- Holds a small servo motor above a strain wave reducer, in line, at the end of a robot arm.
- Datum: wrist axis, z up from the arm's underside.
- Reducer, from below: flange at z = 14, body 44 mm across up to z = 35, six M3 on a 53 mm circle.
- Motor, from above: flange 38 mm square at z = 48, pilot 30 mm, four M3 on a 45 mm circle. This joint must hold grease, and carries the earth from the motor's frame to the housing and its cover, under which 200 V leads run.
- The motor's shaft is clamped by a set screw at z = 38.5, reached from +x.
- Bracket: face at x = -28, from about z = 21 up; M4 at y = ±34, z = 34 and 74, driven from +x; 4 mm dowels at y = ±34, z = 59. Its lower edge, at about z = 21, is rough as cast.
- A cover screws to the sides at y = ±40, x = -24, z = 42 and 82.
- Loads: 140 N down on the axis, 8.3 N m about it.
- Yearly need: 300.

Reducer and motor share one shaft line without a coupling, so both pilot bores belong in one piece. I mill it from a 6061 block; at 300 a year a casting would still need nearly every face machined.

The body is a barrel 63 mm across, from z = 14 to 48. The 44 mm bore enters from below and the 30 mm bore from above. A shallow recess round the motor's pilot takes an O-ring.

Two ears, 8 mm thick, rise to z = 92 on each side of the motor. They spread the bracket's screws over 40 mm of height and take the cover's M4 threads in their edges. Round ways cut into the barrel let a key reach the lower screws.

The flat back continues down to z = 19.5, so the bracket's rough edge cannot touch. One dowel enters a round hole, the other a slot. An M5 hole in front admits the key for the shaft's set screw, and a plug then closes it. The finish is black anodising, masked at the fits, on the motor's seat and in the cover's threads: the oxide insulates, and there the earth must pass.

The model, in CadQuery:

```python
"""Wrist housing."""

import math
import cadquery as cq

ARM = 300  # swing axis to wrist axis
LEAD_IN = 0.4
SLIP = 0.03
DOWEL_SLOT = 5.5  # the second dowel of a pair enters a slot of this length, which takes up the error of their pitch
PITCH = {3: 0.5, 4: 0.7}
CLEARANCE = {4: 4.5}
SMALL_PILOT, SMALL_CIRCLE = 30, 45
FRONT_X = 123
GUIDE_H = 13
LIP = 2  # the sizes from FRONT_X to OUTER_T belong to the arm and its lift, and only serve to find the bracket's place
BASE_T = 11
MIDDLE_X = FRONT_X + BASE_T + GUIDE_H - LIP
BLOCK_FLOOR = 8
OUTER_X = MIDDLE_X + BLOCK_FLOOR + GUIDE_H - LIP
OUTER_T = 8
BRACKET_X, BRACKET_L = OUTER_X + OUTER_T, 100
JOINT_Y, JOINT_SCREW_Z, JOINT_DOWEL_Z = 34, (34, 74), 59
WRIST_BACK = BRACKET_X + BRACKET_L - ARM
WRIST_R, WRIST_Z, WRIST_MOTOR_Z = 31.5, 14, 48
WRIST_STEP_Z = 19.5  # the housing's flat back runs down to here, clear of the bracket's cast underside
EAR_T, EAR_Y, EAR_Z = 8, (25, 40), (21, 92)
SMALL_GEAR_R = 22
SMALL_GEAR_TOP = 35
SMALL_SCREW_R = 26.5
CAM_SCREW_Z = 38.5
SEAL_R, SEAL_DEPTH = 16.4, 0.8
HOOD_SCREW_Z = (42, 82)
WAYS = {"-X": (-1, 0, 0), "+Y": (0, 1, 0), "-Y": (0, -1, 0), "+Z": (0, 0, 1), "-Z": (0, 0, -1)}
KEY_WAY_R, BLEND_R, WRIST_DOWEL_DEPTH = 4.9, 7.5, 5


def ring_of(radius, count, z, start=0):
    return [(radius * math.cos(a), radius * math.sin(a), z) for a in (math.radians(start + 360 * k / count) for k in range(count))]


def turned(points):
    """A section (r, z) revolved about z."""
    return cq.Workplane("XZ").polyline(points).close().revolve(360, (0, 0), (0, 1))


def blind_hole(mouth, r, depth, core, deep):
    """A finished hole and the deeper drill that goes before its tap or reamer."""
    tip = deep + core * math.tan(math.radians(20))
    return turned([(0, 0), *mouth, (r, -depth), (core, -depth), (core, -deep), (0, -tip)])


def tapped(size, depth):
    r, pitch = size / 2, PITCH[size]
    return blind_hole([(r, 0)], r, depth, (size - pitch) / 2, depth + 1.5 * pitch)


def reamed(d, depth):
    r = d / 2
    return blind_hole([(r + 0.3, 0), (r, -0.3)], r, depth, round(d - 0.2, 1) / 2, depth + 0.6)


def make_holes(body, shape, face, places):
    """Cut a hole into a face at each of the places."""
    for p in places:
        place = cq.Plane(origin=p, normal=WAYS[face]).location
        body = body.cut(cq.Workplane(obj=shape.val().moved(place)))
    return body


face, bore_top = WRIST_BACK + EAR_T, SMALL_GEAR_TOP + 0.5

# the blends between the ears and the round body
blend_x = face + BLEND_R
blend_y = math.sqrt((WRIST_R + BLEND_R) ** 2 - blend_x**2)
touch_x, touch_y = (v * WRIST_R / (WRIST_R + BLEND_R) for v in (blend_x, blend_y))

housing = (
    cq.Workplane("XY", origin=(0, 0, EAR_Z[0]))
    .moveTo(WRIST_BACK, -EAR_Y[1])
    .lineTo(face, -EAR_Y[1])
    .lineTo(face, -blend_y)
    .tangentArcPoint((touch_x, -touch_y), relative=False)
    .threePointArc((WRIST_R, 0), (touch_x, touch_y))
    .tangentArcPoint((face, blend_y), relative=False)
    .lineTo(face, EAR_Y[1])
    .lineTo(WRIST_BACK, EAR_Y[1])
    .close()
    .extrude(WRIST_MOTOR_Z - EAR_Z[0])
)
housing = housing.union(cq.Workplane("XY", origin=(0, 0, WRIST_Z)).circle(WRIST_R).extrude(EAR_Z[0] - WRIST_Z))
housing = housing.cut(
    cq.Workplane("XY", origin=(-WRIST_R - 1, -EAR_Y[0], WRIST_STEP_Z))
    .box(WRIST_BACK + WRIST_R + 1, 2 * EAR_Y[0], EAR_Z[0] - WRIST_STEP_Z, centered=False)
)
for side in (-1, 1):
    housing = housing.union(
        cq.Workplane("XY", origin=((WRIST_BACK + face) / 2, side * sum(EAR_Y) / 2, WRIST_MOTOR_Z))
        .box(EAR_T, EAR_Y[1] - EAR_Y[0], EAR_Z[1] - WRIST_MOTOR_Z, centered=(True, True, False))
    )

# key ways to the lower joint screws
housing = housing.cut(
    cq.Workplane("YZ", origin=(face, 0, 0))
    .pushPoints([(side * JOINT_Y, JOINT_SCREW_Z[0]) for side in (-1, 1)])
    .circle(KEY_WAY_R)
    .extrude(60)
)

# gear bore, motor pilot and seal seat
housing = housing.cut(
    turned([
        (0, WRIST_Z),
        (SMALL_GEAR_R + LEAD_IN, WRIST_Z),
        (SMALL_GEAR_R, WRIST_Z + LEAD_IN),
        (SMALL_GEAR_R, bore_top),
        (SMALL_PILOT / 2, bore_top),
        (SMALL_PILOT / 2, WRIST_MOTOR_Z - SEAL_DEPTH),
        (SEAL_R, WRIST_MOTOR_Z - SEAL_DEPTH),
        (SEAL_R, WRIST_MOTOR_Z),
        (0, WRIST_MOTOR_Z),
    ])
)

# slot for the second 4 mm dowel of the pair
dowel_slot = cq.Sketch().rect(DOWEL_SLOT, 4 + SLIP).vertices().fillet(2)
housing = housing.cut(
    cq.Workplane("YZ", origin=(WRIST_BACK, -JOINT_Y, JOINT_DOWEL_Z)).placeSketch(dowel_slot).extrude(WRIST_DOWEL_DEPTH)
)

# screw and dowel holes
housing = make_holes(housing, tapped(3, 6.5), "-Z", ring_of(SMALL_SCREW_R, 6, WRIST_Z, 30))
housing = make_holes(housing, tapped(3, 7), "+Z", ring_of(SMALL_CIRCLE / 2, 4, WRIST_MOTOR_Z, 45))
housing = housing.cut(
    cq.Workplane("YZ", origin=(WRIST_BACK, 0, 0))
    .pushPoints([(side * JOINT_Y, z) for side in (-1, 1) for z in JOINT_SCREW_Z])
    .circle(CLEARANCE[4] / 2)
    .extrude(EAR_T)
)
housing = make_holes(housing, reamed(4 + SLIP, WRIST_DOWEL_DEPTH), "-X", [(WRIST_BACK, JOINT_Y, JOINT_DOWEL_Z)])
housing = housing.cut(
    cq.Workplane("YZ", origin=(WRIST_R, 0, CAM_SCREW_Z)).circle(5 / 2).extrude(-(WRIST_R - SMALL_PILOT / 2 + 1))
)
for way, side in (("+Y", 1), ("-Y", -1)):
    hood_screws = [(WRIST_BACK + EAR_T / 2, side * EAR_Y[1], z) for z in HOOD_SCREW_Z]
    housing = make_holes(housing, tapped(4, 7), way, hood_screws)

result = housing
```
